Thirteen cables and hoses, 5 to 13 mm thick, rise through a fixed steel tube in the middle of a robot's base. Below the tube they turn from level to upright, and the robot's slewing twists them by up to 165° either way. Design the piece that keeps them off the tube's lower edge.

Measure from the underside of the iron deck, downward. The tube is 70 mm outside and 62 inside, and ends at 14 mm. Round it the deck has a machined flat of 122 mm diameter; the iron is 23 mm thick there and may be drilled. Screw heads begin at a diameter of 180. Below, there is over 100 mm of free height.

The only load is the rubbing and side pull of the cables. It is dry and dusty, 5 to 40 °C. Quantity: 20 a year.

Cables that twist and rub need a smooth, rounded mouth, so I turn the bush from acetal, which slides well on cable jackets. Twenty a year do not pay for a mould.

The bore is 60 mm, 1 mm a side inside the tube's 62, so the cables meet plastic before they meet the steel edge. Below the tube's end stands 8 mm of solid nose, 13 mm thick, with R6 on both its inner and outer corner. It is almost a full round, and cables can arrive from any side.

The tube enters a 70.5 mm seat, 14.5 deep. That leaves about 0.5 mm on the diameter and 0.5 at the end. Over 20 K acetal of this size moves by about 0.15 mm, so the bush neither grips the tube nor is pushed off the deck.

A 118 mm flange, 6 thick, lies on the machined flat. Three 5.5 mm holes on a 102 circle take M5 screws into the deck.

The part in build123d (millimetres):

```python
"""Tube bush. Rounds the tube's mouth, where the cables turn. z = 0 is screwed to the base's deck, and the seat has play, warm or cold."""

import math
from build123d import *

LEAD = 1  # lead-in chamfer
CLEAR = {3: 3.4, 4: 4.5, 5: 5.5, 6: 6.6, 8: 9, 10: 11, 12: 13.5, 16: 17.5, 20: 22}
DECK_LOW = 152
TUBE_D = 70
TUBE_LOW, BUSH_BORE, BUSH_NOSE, BUSH_PLAY = 138, 60, 6, 0.5
BUSH_FLANGE = 118
BUSH_T = 6
BUSH_PCD = 102


def polar(length, angle, start=(0, 0)):
    return (start[0] + length * math.cos(math.radians(angle)), start[1] + length * math.sin(math.radians(angle)))


def circle_of(pcd, count, first=0, centre=(0, 0)):
    return [polar(pcd / 2, first + 360 * k / count, centre) for k in range(count)]


ORIGIN = ((0, 0),)


def top(z, spots=ORIGIN, frame=Location()):
    """Places on a face that looks along +Z of the frame."""
    return [frame * Pos(x, y, z) for x, y in spots]


BUSH_HOLES = circle_of(BUSH_PCD, 3)


def turned(*profile, arc=360):
    """A solid of revolution about Z, from +X on, through (radius, z) points; a third number rounds that corner."""
    with BuildPart() as part:
        with BuildSketch(Plane.XZ) as section:
            Polygon(*[point[:2] for point in profile], align=None)
            for r, z, corner in (point for point in profile if len(point) == 3):
                fillet(section.vertices().sort_by_distance((r, z, 0))[0], corner)
        revolve(axis=Axis.Z, revolution_arc=arc)
    return part.part


def stepped(*steps, lead=0):
    """The (radius, z) outline of a shaft from (diameter, from, to) steps, rising in z, with its outside corners chamfered."""
    points = []
    for k, (d, z0, z1) in enumerate(steps):
        low = lead if k == 0 or steps[k - 1][0] < d - 2 * lead else 0
        high = lead if k == len(steps) - 1 or steps[k + 1][0] < d - 2 * lead else 0
        points += [(d / 2 - low, z0)] * bool(low) + [(d / 2, z0 + low), (d / 2, z1 - high)] + [(d / 2 - high, z1)] * bool(high)
    return points


def shaft(*steps, lead=0):
    return turned((0, steps[0][1]), *stepped(*steps, lead=lead), (0, steps[-1][2]))


def hole(d, depth, above=0):
    return shaft((d, -depth, above))


def seat(d, depth, lead=LEAD):
    """A bore below z = 0 with its lead-in."""
    return turned((0, 0), (d / 2 + lead, 0), (d / 2, -lead), (d / 2, -depth), (0, -depth))


def cut(tool, places):
    with Locations(*places):
        add(tool, mode=Mode.SUBTRACT)


BUSH_D, BUSH_SEAT, BUSH_DEEP = BUSH_BORE + 4 * BUSH_NOSE + 2, TUBE_D + BUSH_PLAY, DECK_LOW - TUBE_LOW + BUSH_PLAY
BUSH_LOW = -BUSH_DEEP - BUSH_NOSE - 2

with BuildPart() as part:
    add(turned((BUSH_BORE / 2, BUSH_LOW, BUSH_NOSE), (BUSH_D / 2, BUSH_LOW, BUSH_NOSE), (BUSH_D / 2, -BUSH_T), (BUSH_FLANGE / 2, -BUSH_T), (BUSH_FLANGE / 2, 0), (BUSH_BORE / 2, 0)))
    cut(seat(BUSH_SEAT, BUSH_DEEP), top(0))
    cut(hole(CLEAR[5], BUSH_T), top(0, BUSH_HOLES))

result = part.part
```
